This piece closes the underside of a beach rover's frame and carries its battery. Measure x from the centre line, y aft from the front axle, heights from the rails' undersides.

- Two rails, 60 mm wide, inner faces at x ±150, y −45 to 525. M4 threads at x ±180, y 20, 180, 300, 460.
- Rail drains, 8 mm: x ±166 and ±194, y 0 and 480.
- Bolt tubes, 10 mm, come down at x ±190, y 100 and 380.
- Battery, 190 × 110 mm, 2 kg, centred at y 417. Its holders take 3.5 mm screws from below at x ±99.7, y 377 and 457.
- A switch (12 mm bush, x −108) and a charging socket (16 mm bush, x 108) face aft at the tail, 30 mm up.

A camera at x 45, y 20 looks down between the rails and needs a free view ahead of y 143, but for the corners. The wheels are unsprung, so the frame twists. Expect salt, wet sand and bumps of 2 g. Ten a year.

One sheet can do all of this: floor, battery tray and switch panel. I take 2 mm 5052, which stands salt air and folds well, laser-cut with a single bend, so ten a year need no tool.

At 2 g the battery weighs 39 N. If only the 110 mm strip under it carried that over the 360 mm between the rails' screws, the stress would be 39 × (360/4 − 190/8) over 73 mm³, about 35 MPa. That is low for this alloy.

Ahead of y 143 the plate splits into two 60 mm legs under the rails and leaves the camera's view open. The frame's twist gathers in the two inner corners, so they get a 30 mm radius.

The tail folds up into a board 290 mm wide and 58 mm high, which passes between the rails and holds switch and socket. Drain holes are 10 mm, 2 mm over the rails' own, so a small offset doesn't block them. The holes for the bolt tubes are 11 mm.

The part in build123d (millimetres):

```python
"""Belly plate. Its underside lies on z = 0, so the rails' undersides, the brief's zero for heights, are at z = 2."""

from build123d import *

LEFT, AFT, UP = Vector(1, 0, 0), Vector(0, 1, 0), Vector(0, 0, 1)
SIDES = (1, -1)
CUT = Mode.SUBTRACT
HANGING = (Align.CENTER, Align.CENTER, Align.MAX)
PLAY = 0.2  # round the switch's and the socket's bushes, and between battery and holders
CLEAR = {2.2: 2.6, 2.9: 3.3, 3: 3.4, 3.5: 4, 3.9: 4.3, 4: 4.5, 5: 5.5, 6: 6.6}
SHEET, BEND_R = 2, 2
WHEELBASE = 480
AXLE_Z = 150
RAIL_X, RAIL, RAIL_WALL, RAIL_OVERHANG = 150, 60, 4, 45  # inner face; square tube
RAIL_BOTTOM, RAIL_TOP = AXLE_Z - RAIL / 2, AXLE_Z + RAIL / 2
RAIL_DRAIN_D, RAIL_DRAIN_PITCH = 8, 28  # two in each rail under each axle
TRAY_Y = (145, WHEELBASE - 145)  # inner faces of two 2 mm walls between the rails; the floor behind the plate's two legs starts flush with the front wall's outer face
BELLY_END, BELLY_R, TAILBOARD = 521, 30, (290, 58)
SWITCH_X = -108
SWITCH_BUSH = (12, 11)
BELLY_SCREW_Y = (20, 180, WHEELBASE - 180, WHEELBASE - 20)
BATTERY = (190, 110, 70)
BATTERY_Y = 417
SHOE_BOSS_D = 9
SHOE_PITCH = 80
M12_TAIL = (16, 15)
MOUNTS = [(side * 190, y) for side in SIDES for y in (100, WHEELBASE - 100)]
BOLT_TUBE = (10, 6, 60)


def seat(at, out, x_dir=None):
    """A place whose z points out of the work, as a screw's head does."""
    return Location(Plane(at, x_dir=x_dir, z_dir=out))


def both(points, out):
    """Seats on the left side, then their mirror images."""
    return [seat((side * x, y, z), (side * out.X, out.Y, out.Z)) for side in SIDES for x, y, z in points]


def within(frames, places):
    return [frame * place for frame in frames for place in places]


FLIP = Rot(180, 0, 0)


def holes(seats, d, depth, below=0):
    with Locations(*[place * Pos(0, 0, -below) for place in seats]):
        Cylinder(d / 2, depth, align=HANGING, mode=CUT)


RAIL_DRAINS = both([(RAIL_X + (RAIL + v * RAIL_DRAIN_PITCH) / 2, y, RAIL_BOTTOM) for y in (0, WHEELBASE) for v in SIDES], -UP)
BELLY_Z = RAIL_BOTTOM - SHEET
BELLY_SCREWS = both([(RAIL_X + RAIL / 2, y, BELLY_Z) for y in BELLY_SCREW_Y], -UP)
MOUNT_BOLTS = [seat((x, y, RAIL_TOP - RAIL_WALL - BOLT_TUBE[2]), -UP) for x, y in MOUNTS]
MAIN_SWITCH = seat((SWITCH_X, BELLY_END + BEND_R + SHEET, AXLE_Z), AFT, LEFT)
CHARGE_SOCKET = Pos(-2 * SWITCH_X, 0, 0) * MAIN_SWITCH
BATTERY_PLACE = Pos(0, BATTERY_Y, RAIL_BOTTOM)
SHOES = [BATTERY_PLACE * Rot(0, 0, turn) * Pos(BATTERY[0] / 2, 0, 0) for turn in (0, 180)]
SHOE_BOSSES = [Pos(PLAY + SHOE_BOSS_D / 2, v * SHOE_PITCH / 2, 0) for v in SIDES]
SHOE_SCREWS = within(SHOES, within(SHOE_BOSSES, [Pos(0, 0, -SHEET) * FLIP]))


def bent_up(y, height):
    """The section of a flange that rises from a sheet on z = 0; the bend starts at y."""
    with BuildSketch(Plane.YZ) as flange:
        with Locations((y, SHEET + BEND_R)):
            Circle(SHEET + BEND_R)
            Circle(BEND_R, mode=CUT)
            Rectangle(9, 9, align=(Align.MIN, Align.MAX), mode=Mode.INTERSECT)
        with Locations((y + BEND_R, SHEET + BEND_R)):
            Rectangle(SHEET, height - SHEET - BEND_R, align=Align.MIN)
    return flange.sketch


side, front = RAIL_X + RAIL, TRAY_Y[0] - SHEET
half = [(RAIL_X, front), (RAIL_X, -RAIL_OVERHANG), (side, -RAIL_OVERHANG), (side, BELLY_END)]
with BuildPart() as plate:
    with BuildSketch() as plan:
        Polygon(*half, *[(-x, y) for x, y in half[::-1]], align=None)
        corners = plan.vertices().group_by(Axis.Y)
        fillet(corners[0] + corners[2], 3)
        fillet(plan.vertices().filter_by_position(Axis.Y, front - 1, front + 1), BELLY_R)  # the frame twists here
    extrude(amount=SHEET)
    extrude(bent_up(BELLY_END, TAILBOARD[1]), amount=TAILBOARD[0] / 2, both=True)
    for seats, d in ((BELLY_SCREWS, CLEAR[4]), (MOUNT_BOLTS, BOLT_TUBE[0] + 1), (SHOE_SCREWS, CLEAR[3.5]),
                     (within(RAIL_DRAINS, [Pos(0, 0, SHEET)]), RAIL_DRAIN_D + 2),
                     ([MAIN_SWITCH], SWITCH_BUSH[0] + 2 * PLAY), ([CHARGE_SOCKET], M12_TAIL[0] + 2 * PLAY)):
        holes(within([Pos(0, 0, -BELLY_Z)], seats), d, 3 * SHEET)

result = plate.part
```
